A robot shows people its state with a lit band round its brow, and this part is the band's outer face, which spreads the light of an 8 mm high LED tape stuck behind it. It fills a notch in the black front shell: from the middle of the notch's floor at the shell's face, the notch is 14.4 mm high and open at the top, where the robot's lid closes over it, and it runs back on both sides in a bow to sloping ends at x ±201, 97 mm farther back, which lean back by 24° from upright and meet the floor in a radius of 8 mm; the floor rises by 0.4 mm on its way to them; the shell's face leans outward by 12 mm over that height in the middle and by about 4 mm at the ends. The band is wiped with cleaning agents and sometimes knocked, and 1,500 are needed a year.

The strip has to spread light and survive knocks, so it is moulded in a diffusing polycarbonate. Its weak spot is the wiping: alkaline cleaners and many solvents craze polycarbonate where it is under stress, so the robot's manual must allow only neutral cleaners on the band, and the adhesive must be one that suits polycarbonate. Its outer face carries on the shell's curve, and it is bonded into the notch with 0.08 mm of clearance for the adhesive.

The wall is 3.2 mm measured level. Where the brow leans most, that is about 2.4 mm square to the face. The inner face follows the outer one, so the LED tape lies at an even distance behind it.

Because the face leans outward toward the top, the core can draw upward without a slide. A gate mark would show on a lit face. The plastic therefore enters through a tab 8 mm wide and about 2.5 mm thick, which stands some 6 mm behind the strip at the foot of its middle, out of sight.

The model, in FreeCAD:

```python
"""Light strip.

The origin lies on the floor between the robot's wheels; z points up, and the robot faces -y.
The middle of the notch's floor at the shell's face is at (0, -265, 491.6).
"""

import FreeCAD as App
import Part
from FreeCAD import Vector
from math import cos, radians, sin, tan


def outline(corners):
    """A closed wire through (u, v) or (u, v, corner radius)."""
    points, turns = [Vector(c[0], c[1], 0) for c in corners], []
    for k, (p, c) in enumerate(zip(points, corners)):
        if len(c) < 3 or not c[2]:
            turns.append((p, None, p))
            continue
        a, b = (points[k - 1] - p).normalize(), (points[(k + 1) % len(points)] - p).normalize()
        half = a.getAngle(b) / 2
        run = c[2] / tan(half)
        turns.append((p + a * run, p + (a + b).normalize() * (c[2] / sin(half) - c[2]), p + b * run))
    edges = []
    for (start, middle, end), (following, _, _) in zip(turns, turns[1:] + turns[:1]):
        if middle is not None:
            edges.append(Part.Arc(start, middle, end).toShape())
        if (following - end).Length > 1e-6:
            edges.append(Part.LineSegment(end, following).toShape())
    return Part.Wire(edges)


def oblong(w, h, r=0, u=0, v=0):
    return [(u + a * w / 2, v + b * h / 2, r) for a, b in ((-1, -1), (1, -1), (1, 1), (-1, 1))]


CREASE_Z = 428
STRIP_Z = 492
RIM_Z = 506
SEAM_Y = 72  # the widest line, where the front shell meets the rear cover
LEAN = 0.02  # the sides close in by this share toward both ends, for draft
BROW_ROWS = [(CREASE_Z, -238, 258, 2.53), (454, -244, 257.7, 2.48), (480, -257, 257.4, 2.43), (RIM_Z, -277, 257, 2.38)]


def row_at(z):
    """Front y, half width and fullness at any height of the brow."""
    weights = [1.0] * len(BROW_ROWS)
    for k, row in enumerate(BROW_ROWS):
        for other in BROW_ROWS:
            weights[k] *= 1 if other is row else (z - other[0]) / (row[0] - other[0])
    return [sum(w * row[i] for w, row in zip(weights, BROW_ROWS)) for i in (1, 2, 3)]


def ring_point(z, bearing, out=0):
    """The front skin at a bearing: 0 at the nose, 90 at the left seam; out moves it outward."""
    front, half, fullness = row_at(z)
    u, v = sin(radians(bearing)), cos(radians(bearing))
    size = (abs(u) ** fullness + abs(v) ** fullness) ** (-1 / fullness)
    return Vector((half + out) * size * u * (1 - LEAN * size * abs(v)), SEAM_Y - (SEAM_Y - front + out) * size * v, z)


def half_ring(z, out, past=0):
    """The front half of a section, closed along the seam or past it."""
    steps = 20
    bearings = [-90 + 180 * k / steps for k in range(steps + 1)]
    points = [ring_point(z, b, out) for b in bearings]
    first = (ring_point(z, bearings[0] + 0.1, out) - points[0]) * (1800 / steps)
    last = (points[-1] - ring_point(z, bearings[-1] - 0.1, out)) * (1800 / steps)
    curve = Part.BSplineCurve()
    curve.interpolate(Points=points, Parameters=[float(k) for k in range(steps + 1)], InitialTangent=first, FinalTangent=last)
    back = [points[-1], points[0]]
    if past:
        back = [points[-1], points[-1] + Vector(0, past, 0), points[0] + Vector(0, past, 0), points[0]]
    return Part.Wire([curve.toShape()] + [Part.LineSegment(a, b).toShape() for a, b in zip(back, back[1:])])


def half_skin(heights, out, past=0):
    return Part.makeLoft([half_ring(z, out, past) for z in heights], True, False, False, 8)


def steps_between(low, high, count):
    return [low + (high - low) * k / count for k in range(count + 1)]


STRIP_END_Y, STRIP_WALL = -168, 3.2


def light_notch(end_y, by=0):
    """The notch for a light strip in the top edge of a black cover."""
    far = end_y - 150
    profile = outline([(far, STRIP_Z + by - 0.6), (end_y - (6 + by), STRIP_Z + by, 8), (end_y + (4 - by), RIM_Z + 8), (far, RIM_Z + 8)])
    notch = Part.Face(profile).extrude(Vector(0, 0, 600))
    # the profile lies in (y, z) and runs along x
    notch.Placement = App.Placement(Vector(-300, 0, 0), App.Rotation(Vector(1, 1, 1), 120))
    return notch


def drafted(w, h, r, u, v, z0, z1, draft):
    """A rounded plan that is drawn from z0 to z1, and narrows on its way by the draft."""
    by = abs(z1 - z0) * tan(radians(draft))
    start = outline(oblong(w, h, r, u, v)).translated(Vector(0, 0, z0))
    end = outline(oblong(w - 2 * by, h - 2 * by, r - by, u, v)).translated(Vector(0, 0, z1))
    return Part.makeLoft([start, end], True, True)


# A diffuser that is bonded into the notch
notch = light_notch(STRIP_END_Y, 0.08)
outside = half_skin(steps_between(STRIP_Z - 3, RIM_Z, 2), 0)
# the brow leans out, so its core draws upward
inside = half_skin(steps_between(STRIP_Z - 5, RIM_Z + 2, 2), -STRIP_WALL, 4)

# the gate is on a tab behind the strip, clear of the covers
gate_y = ring_point(STRIP_Z, 0, -6.5).y
tab = drafted(8, 10, 3, 0, gate_y - 2, STRIP_Z - 1, STRIP_Z + 2.2, 3)

# A moulded piece is what lies between the cavity's form and the core's
result = outside.common(notch).cut(inside.cut(tab))
Part.show(result)
```
